Two ultrasonic sensors look out through the front of a robot's round body. Each needs a holder that fills the opening neatly and carries the sensor and a protective mesh. Zero is where the sensor's axis meets the shell's outer face.

- Shell: 3 mm thick, outer radius 249.7 there, leaning 0.6 degrees. The opening is an oval of about 45.6 × 20.7 mm, centred on the sensor's axis 2.5 mm below zero. Its sides run straight to the robot's front, 33 degrees off that axis, so it shifts sideways by 0.65 mm for each millimetre of depth. A draft of 0.6 degrees on each side widens it toward the robot's front.
- Mesh: flat foil, 0.3 mm thick and 43.6 × 19.6, with its front 2.2 mm below zero.
- Sensor: 16 mm diameter, 14 long, put in from behind, its face 4.2 mm below zero. The sound must leave it almost unobstructed.
- It is fitted from inside the shell, and no fastener may show.
- Indoors, wiped with a damp cloth; 4,000 a year, one shape for both sides.

One ABS moulding does three jobs: an oval plug, a flange and a sensor socket.

The plug measures 43.8 × 19.8 mm, a little under the opening. The opening's slant takes up most of the gap at one end: there the plug clears the wall's inner edge by only 0.07 mm, and that thanks to the opening's draft. The other end has 0.7 mm to spare, so the holder can be shifted that way as it is taped in. Its flat front lies 2.5 mm below the shell's face, so that the 0.3 mm mesh on it ends up at 2.2.

Behind the wall the plug grows into a flange of 50 × 26 mm, 1.6 mm thick. Its front follows the shell's inner curve with 0.1 mm left for double-sided tape, which holds it without screws.

The socket narrows from 16.3 to 16.1 mm, so the sensor centres itself as it is pushed in. That still leaves it 0.1 mm of play, so glue keeps it from sliding back out, as it keeps the mesh on the plug. A lip only 0.8 mm wide stops its face at the right depth. In front of the lip the hole flares back to 16 mm, which leaves all but the rim of the sensor open.

The shape is symmetrical left to right, so one mould serves both sides. The gate is on the flange's rim, out of sight.

The part in build123d (millimetres):

```python
"""Sonar holder. An oval, sunk in the shell, with a flange behind the wall and a socket that is open over all but the rim of the sensor's face"""

import math
from build123d import *

DRUM_R = 250
WALL = 3
DRUM_DRAFT = 0.6
SHELL_Z0 = 35
SHELL_R0 = DRUM_R + 0.5
SONAR_ANGLE, SONAR_Z, SONAR_W, SONAR_H = 33, 110, 44, 20
MESH_DEPTH = 2.2
MESH_T = 0.3
SONAR_D = 16
SONAR_DEPTH = 4.2
HOLDER_T = 1.6
TAPE = 0.1
UP = (0, 0, 1)


def tan(degrees):
    return math.tan(math.radians(degrees))


def shell_r(z):
    return SHELL_R0 - (z - SHELL_Z0) * tan(DRUM_DRAFT)


def outline(corners, close=True):
    """Straight lines through corners (x, y) or (x, y, radius)."""
    points, spans = [Vector(*c[:2]) for c in corners], []
    for k, corner in enumerate(corners):
        here = points[k]
        if len(corner) == 2:
            spans.append((here, None, here))
            continue
        back, on = (points[k - 1] - here).normalized(), (points[(k + 1) % len(points)] - here).normalized()
        half = math.acos(back.dot(on)) / 2
        reach = corner[2] / math.tan(half)
        spans.append((here + back * reach, here + (back + on).normalized() * corner[2] * (1 / math.sin(half) - 1), here + on * reach))
    edges = []
    for k, (start, middle, end) in enumerate(spans):
        if middle is not None:
            edges.append(Edge.make_three_point_arc(start, middle, end))
        following = spans[(k + 1) % len(spans)][0]
        if (close or k + 1 < len(spans)) and (following - end).length > 1e-6:
            edges.append(Edge.make_line(end, following))
    return Wire(edges)


def shape(corners):
    return Face(outline(corners))


def mirrored(half):
    """Corners of a figure that is symmetric about x = 0, from those of its right half."""
    return [*half, *((-c[0], *c[1:]) for c in reversed(half))]


def turned(corners):
    """A solid of revolution about z, from corners (r, z)."""
    return Solid.revolve(Plane.XZ * shape(corners), 360, Axis.Z).rotate(Axis.Z, 90)


def rod_of(corners):
    return turned([(0, corners[0][1]), *corners, (0, corners[-1][1])])


def pin(point, way, d, length, draft=0.0):
    """A cylinder from a point along a way, or a cone that widens by the draft."""
    plane = Plane(origin=point, z_dir=way)
    if draft:
        return Solid.make_cone(d / 2, d / 2 + length * tan(draft), length, plane)
    return Solid.make_cylinder(d / 2, length, plane)


def oblong(w, h, r):
    return outline(mirrored([(w / 2, -h / 2, r), (w / 2, h / 2, r)]))


def tapered(plane, w, h, r, z0, z1, draft):
    """A rounded oblong of w by h on the plane, which widens along the plane's normal."""
    grown = [(z, z * tan(draft)) for z in (z0, z1)]
    return Solid.make_loft([plane.offset(z) * oblong(w + 2 * g, h + 2 * g, r + g) for z, g in grown], ruled=True)


def drum(radius, inset=0.0, z0=0, z1=400):
    """The drafted drum whose radius at each height is given."""
    return turned([(0, z0), (radius(z0) - inset, z0), (radius(z1) - inset, z1), (0, z1)])


def sonar_place(side):
    """On the shell's outside, z pointing outward."""
    return Rot(0, 0, side * SONAR_ANGLE) * Pos(0, -shell_r(SONAR_Z), SONAR_Z) * Rot(90, 0, 0)


def mesh_skin(depth):
    """The drum as the sonar mesh sees it, so far under the shell's outside."""
    return drum(shell_r, depth).moved(sonar_place(0).inverse())


face, back, r, seat = -MESH_DEPTH - MESH_T, WALL + TAPE + HOLDER_T, SONAR_D / 2, -SONAR_DEPTH
with BuildPart() as holder:
    add(tapered(Plane.XY, SONAR_W - 0.2, SONAR_H - 0.2, SONAR_H / 2 - 0.2, -8, face, 0))
    add(tapered(Plane.XY, SONAR_W + 6, SONAR_H + 6, SONAR_H / 2 + 2, -8, 0, 0) & mesh_skin(WALL + TAPE))
    add(mesh_skin(back), mode=Mode.SUBTRACT)
    add(pin((0, 0, seat - 6), UP, SONAR_D + 3.4, 6, 1))
    add(rod_of([(r + 0.15, seat - 6), (r + 0.05, seat), (r - 0.8, seat), (r - 0.8, seat + 0.6), (r, face)]), mode=Mode.SUBTRACT)

result = holder.part
```
